The foot of a table-top robot is open underneath, so that its first motor can be screwed in. Once that's done the opening has to be closed, and the cables inside need an anchor.

Centre of the foot is the origin; the connectors lie toward +x.
- Opening 135 mm across, inside a recess 154 mm across and 5 deep in the foot's underside.
- Four M3 threads, 6 deep, on a 144 circle at 45° to the axes.
- The table is flat; nothing may stand below the foot.
- A cable bracket stands on the inner face, held by two M3 screws from inside at (48.9, 11.1) and (57.1, 16.9).
- Dry indoor air, IP40, removable for service.
- 1,500 a year, as cheap as possible, without tooling.

A flat disc is enough, and laser cutting needs no tool. It's 152 mm across, so it drops into the 154 recess with 1 mm all round and laps the 135 opening well.

Thickness is set from both sides. The bracket's two M3 screws come from inside with nothing behind to hold a nut, so their threads are in the plate: 3 mm gives six turns. That leaves 2 mm of the recess below, and a button head M3 is 1.65 high, so the foot still sits flat on the table.

Four plain 3.4 mm holes on the 144 circle take the fixing screws. DC01 sheet is the cheapest that taps well, and zinc plating is enough in dry air, on a face that nobody sees.

The model, in build123d:

```python
"""Bottom plate. x and y are the foot's; z = 0 is the plate's lower face, 2 mm above the foot's underside. The bracket stands on the upper face, z = 3."""

import math
from collections import namedtuple
from build123d import *

Z = Vector(0, 0, 1)
CLEAR = {3: 3.4, 4: 4.5, 5: 5.5, 6: 6.6, 8: 9}
BOTTOM_D, BOTTOM_SEAT, BOTTOM_PCD = 152, 5, 144
TAPPED_SHEET = 3


def polar(radius, angle):
    return radius * math.cos(math.radians(angle)), radius * math.sin(math.radians(angle))


def bolt_circle(pcd, count, start=0, centre=(0, 0)):
    spots = [polar(pcd / 2, start + 360 * k / count) for k in range(count)]
    return [(centre[0] + u, centre[1] + v) for u, v in spots]


def on(place, spots, z=0):
    return [(place * Pos(u, v, z)).position for u, v in spots]


def flat(place, spots):
    return [(p.X, p.Y) for p in on(place, spots)]


def discs(d, spots=((0, 0),)):
    with BuildSketch() as shape:
        with Locations(*spots):
            Circle(d / 2)
    return shape.sketch


def pierced(shape, *holes):
    with BuildSketch() as blank:
        add(shape)
        for hole in holes:
            add(hole, mode=CUT)
    return blank.sketch


ADD = Mode.ADD
CUT = Mode.SUBTRACT


def extrude_z(sketch, z0, z1, mode=ADD):
    extrude(Plane.XY.offset(min(z0, z1)) * sketch, abs(z1 - z0), dir=Z, mode=mode)


Sheet = namedtuple("Sheet", "blank thickness threads")  # threads: (size, places)
BASE_BRACKET_AT = Pos(53, 14, BOTTOM_SEAT) * Rot(0, 0, 125)
BRACKET_HOLES = [(0, -5), (0, 5)]


def bottom_plate():
    return Sheet(pierced(discs(BOTTOM_D), discs(CLEAR[3], bolt_circle(BOTTOM_PCD, 4, 45))), TAPPED_SHEET, [(3, flat(BASE_BRACKET_AT, BRACKET_HOLES))])


sheet = bottom_plate()

with BuildPart() as piece:
    extrude_z(sheet.blank, 0, sheet.thickness)
    for d, spots in sheet.threads:
        extrude_z(discs(d, spots), 0, sheet.thickness, CUT)

result = piece.part
```
